- One half of a robot's shoulder cover. It sits behind on the left arm and, turned round, in front on the right. Datum, for the left arm: the crossing of shoulder pitch and roll axes.
- It moves with the arm, whose drive can roll it from 30° inward to 95° outward round a fixed drum, 81 mm across, that reaches 43 mm behind. A bracket 54 mm high holds the drum from the inboard side; its front plate, 27 to 32 mm ahead, widens to 80 mm at the drum.
- The side of the chest stands 45 mm inboard. The shell would meet it just inside hanging straight; the controller keeps the two apart.
- On the right arm it must clear a yoke that reaches 44 mm ahead.
- Frame: M3 threads in faces 36 mm inboard and outboard, 10 mm behind, 79 mm below. A joining strap takes a 2.9 mm tapping screw 37 mm inboard, 10 mm behind, 112 mm below.
- The next cover starts 128.5 mm below; it is 86 mm round and twists.
- Visible and within visitors' reach. 200 a year.

The shape is a rounded box with a closed top, hollow, and open where the drum's bracket passes. Sintered PA12 gives this without a mould at 200 a year; it is then sanded and painted. The wall is 2.5 mm.

The opening decides most. As the arm rolls, the bracket sweeps past the shell. With its own height it needs about 162° from hanging straight to 95° outward, and about 192° over the drive's whole 125°, of which the chest forbids the 30° inward. In front, on the right arm, the bracket's wider plate takes about 30° more at the window's outboard edge: about 192° and 222°. The window spans 236° round the roll axis, which leaves about 10° at that edge. It stops 45 mm from the middle, so a closed end wall remains, 59 mm out, clear of both drum and yoke.

Fore and aft the outline is symmetric, which lets the same piece serve as left rear and right front. At the bottom it narrows to an 86 mm circle and stops 1 mm above the twisting cover.

Three posts with sunk wells reach inward: two take M3 screws into the frame. The third takes the strap's screw and keeps the lower seam shut.

The part in build123d (millimetres):

```python
"""Shoulder shell B."""

import math
from bisect import bisect
from collections import namedtuple
from functools import cache
from itertools import accumulate
from build123d import *

X = Vector(1, 0, 0)
Y = Vector(0, 1, 0)
Thread = namedtuple("Thread", "pitch clear head sink key")  # ISO 4762 heads, ISO 273 holes
METRIC = {2: Thread(0.4, 2.4, 3.8, 4.4, 1.5), 3: Thread(0.5, 3.4, 5.5, 6.2, 2.5), 4: Thread(0.7, 4.5, 7, 7.5, 3),
          5: Thread(0.8, 5.5, 8.5, 9, 4), 6: Thread(1, 6.6, 10, 11, 5), 8: Thread(1.25, 9, 13, 14, 6)}
WALL = 2.5
SEAM = 0.4
WELL_D = 6.2
POST_D = 10
SHOULDER_ROWS = ((-127.5, -43, 43, -43, 43, 2), (-100, -44, 44, -47, 47, 2.3), (-70, -45, 45, -53, 53, 2.9), (-35, -45, 45, -58, 58, 3.8),
                 (0, -44, 44, -59, 59, 4.5))
STRAP_Z = -112
CUT, KEEP = Mode.SUBTRACT, Mode.INTERSECT
FAR = 600


def polar(radius, degrees):
    return radius * math.cos(math.radians(degrees)), radius * math.sin(math.radians(degrees))


def grid(us, vs):
    return [(u, v) for u in us for v in vs]


def pair(value, middle=0):
    return middle - value, middle + value


def disc(d, u=0, v=0):
    return Face(Wire.make_circle(d / 2, Plane((u, v, 0))))


def outline(*corners):
    """A polygon through (u, v) or (u, v, corner radius)."""
    points, runs = [Vector(*c[:2]) for c in corners], []
    for k, (corner, p) in enumerate(zip(corners, points)):
        if len(corner) < 3 or not corner[2]:
            runs.append([p])
            continue
        a, b = (points[k - 1] - p).normalized(), (points[(k + 1) % len(points)] - p).normalized()
        half, r = math.acos(a.dot(b)) / 2, corner[2]
        runs.append([p + a * (r / math.tan(half)), p + (a + b).normalized() * (r / math.sin(half) - r), p + b * (r / math.tan(half))])
    return closed(runs)


def closed(runs):
    """A face from corners (one point) and arcs (three points), joined by lines."""
    edges = []
    for run, following in zip(runs, runs[1:] + runs[:1]):
        if len(run) == 3:
            edges.append(Edge.make_three_point_arc(*run))
        if (following[0] - run[-1]).length > 1e-6:
            edges.append(Edge.make_line(run[-1], following[0]))
    return Face(Wire(edges))


def box(u0, u1, v0, v1, r=0):
    return outline((u0, v0, r), (u1, v0, r), (u1, v1, r), (u0, v1, r))


def sketch_plane(axis, at):
    """Sketches across X are (y, z), across Y (x, z), across Z (x, y); a Plane stands for itself."""
    if isinstance(axis, Plane):
        return axis.offset(at), axis.z_dir
    return (Plane.YZ.offset(at) if axis == X else Plane.XZ.offset(-at) if axis == Y else Plane.XY.offset(at)), axis


def prism(axis, sketch, start, end):
    plane, way = sketch_plane(axis, start)
    return Solid.extrude(plane * sketch, way * (end - start))


def pad(axis, sketches, start, end, mode=Mode.ADD):
    """Extrudes one sketch or several along the axis, from start to end."""
    plane, way = sketch_plane(axis, min(start, end))
    extrude([plane * s for s in (sketches if isinstance(sketches, list) else [sketches])], abs(end - start), dir=way, mode=mode)


def pocket(axis, sketches, start, end):
    pad(axis, sketches, start, end, CUT)


def oval(z, x0, x1, y0, y1, n):
    """A superellipse at height z, in four splines that meet on its diagonals."""
    unit = [[math.copysign(abs(v) ** (2 / n), v) for v in polar(1, 45 + k)] for k in range(361)]
    run = [0, *accumulate(map(math.dist, unit, unit[1:]))]
    spots = [(bisect(run, s := run[-1] * k / 24) - 1, s) for k in range(24)]
    points = [[a + (b - a) * (s - run[i]) / (run[i + 1] - run[i]) for a, b in zip(unit[i], unit[i + 1])] for i, s in spots]
    points = [Vector((x0 + x1 + u * (x1 - x0)) / 2, (y0 + y1 + v * (y1 - y0)) / 2, z) for u, v in points] * 2
    way = lambda k: (points[k + 1] - points[k - 1]) * (2 / 3) - (points[k + 2] - points[k - 2]) / 12
    return Wire([Edge.make_spline(points[k:k + 7], [way(k) / pace, way(k + 6) / pace], parameters=[pace * i for i in range(7)], scale=False)
                 for k, pace in ((0, 1), (6, 2), (12, 1), (18, 2))])


def facets(z, front, y_front, flank, y_from, y_to, back, y_back):
    """An octagon at height z with blended corners."""
    half = [(front, y_front), (flank, y_from), (flank, y_to), (back, y_back)]
    points = [Vector(x, y, z) for x, y in half + [(-x, y) for x, y in reversed(half)]]
    blends = [(p + (points[k - 1] - p) * (0.24 if k % 2 else 0.16), p, p + (points[k - 7] - p) * (0.16 if k % 2 else 0.24)) for k, p in enumerate(points)]
    return Wire([e for k, b in enumerate(blends) for e in (Edge.make_bezier(*b), Edge.make_line(b[2], blends[k - 7][0]))])


def even(rows, trim=(0, 0)):
    """Rows at even steps, on curves that pass through the given ones and never overshoot them; trim shortens the two ends."""
    steps = [math.hypot(b[0] - a[0], max(abs(v - u) for u, v in zip(a[1:], b[1:]))) for a, b in zip(rows, rows[1:])]
    rates = [[(v - u) / h for u, v in zip(a, b)] for a, b, h in zip(rows, rows[1:], steps)]
    slopes = [rates[0], *([2 * p * q / (p + q) if p * q > 0 else 0 for p, q in zip(a, b)] for a, b in zip(rates, rates[1:])), rates[-1]]
    run = [0, *accumulate(steps)]

    def row_at(s):
        k = min(bisect(run, s), len(steps)) - 1
        t, h = (s - run[k]) / steps[k], steps[k]
        return [(1 + 2 * t) * (1 - t) ** 2 * a + t * (1 - t) ** 2 * h * p + t * t * (3 - 2 * t) * b + t * t * (t - 1) * h * q
                for a, b, p, q in zip(rows[k], rows[k + 1], slopes[k], slopes[k + 1])]

    kept = [s for k in range(1001) if rows[0][0] + trim[0] - 1e-6 < row_at(s := run[-1] * k / 1000)[0] < rows[-1][0] - trim[1] + 1e-6]
    count = min(max(round(run[-1] / 18), 14), 26)
    return [row_at(kept[0] + (kept[-1] - kept[0]) * i / (count - 1)) for i in range(count)]


@cache
def body(rows, wall=0, shut=""):
    """A smooth solid along Z through rows. With wall: the room inside, which runs out of the ends unless "top" or "bottom" is shut."""
    laid = even(rows, [1.2 * wall * (end in shut) for end in ("bottom", "top")])
    section, inward = (oval, (1, -1, 1, -1, 0)) if len(rows[0]) == 6 else (facets, (-0.5, 1, -1, 0.5, -0.5, -0.5, -1))
    wires = []
    for k, (z, *sizes) in enumerate(laid):
        a, b = laid[max(k - 1, 0)], laid[min(k + 1, len(laid) - 1)]
        z += wall / 5 * ((k == len(laid) - 1 and "top" not in shut) - (k == 0 and "bottom" not in shut))
        wires.append(section(z, *(v + w * wall * math.hypot(1, (q - p) / (b[0] - a[0])) for v, w, p, q in zip(sizes, inward, a[1:], b[1:]))))
    return Solid.make_loft(wires)


@cache
def hollow(rows, shut=""):
    return body(rows).cut(body(rows, WALL, shut))


def barrel(row, way, about):
    """Rows that close the end at row as a barrel about X or Y, upward (1) or downward (-1)."""
    z, x0, x1, y0, y1, n = row
    rows = []
    for angle in (20, 40, 58, 72, 82):
        wide, high = polar(y1 if about == X else x1, angle)
        long = (x1 if about == X else y1) - 7 * math.sin(math.radians(angle)) ** 6
        rows.append((z + way * high, *((-long, long, -wide, wide) if about == X else (-wide, wide, -long, long)), n))
    return tuple(rows[::way])


def screw_wells(rows, seats, under=WALL / 2):
    """Posts from the frame's faces out to the skin, each with a well for an M3 screw."""
    for seat in seats:
        add(prism(seat, disc(POST_D), 0, 70) & body(rows, under))
    add([prism(seat, disc(WELL_D), WALL, 80) for seat in seats], mode=CUT)
    add([prism(seat, disc(METRIC[3].clear), -1, WALL + 1) for seat in seats], mode=CUT)


def keep_half(axis, way, at=0):
    pad(axis, box(-FAR, FAR, -FAR, FAR), at + way * SEAM / 2, way * FAR, KEEP)


def seats(axis, faces, points):
    """Planes on a frame's faces, looking outward along the axis, at the points of that axis's sketch plane."""
    return [Plane(sketch_plane(axis, face)[0].from_local_coords(p), z_dir=axis * math.copysign(1, face)) for face in faces for p in points]


def on_side(planes, axis, way, at=0):
    return [p for p in planes if (p.origin.dot(axis) - at) * way > 0]


def largest(piece):
    """The piece without the offcuts that its windows leave."""
    return max(piece.solids(), key=lambda s: s.volume)


SHOULDER_SEATS = seats(X, pair(36), grid(pair(10), [-79]))
STRAP_SEATS = seats(X, [-37], grid(pair(10), [STRAP_Z]))
way = 1

rows = SHOULDER_ROWS + barrel(SHOULDER_ROWS[-1], 1, Y)
with BuildPart() as piece:
    add(hollow(rows, "top"))
    keep_half(Y, way)
    pocket(Y, outline((60, 12), (60, 60), (-60, 60), (-60, -58), (-24, -58), (0, 0)), -45, 45)  # the fixed drum's bracket passes through this window as the shell rolls
    screw_wells(rows, on_side(SHOULDER_SEATS + STRAP_SEATS, Y, way))

result = largest(piece)
```
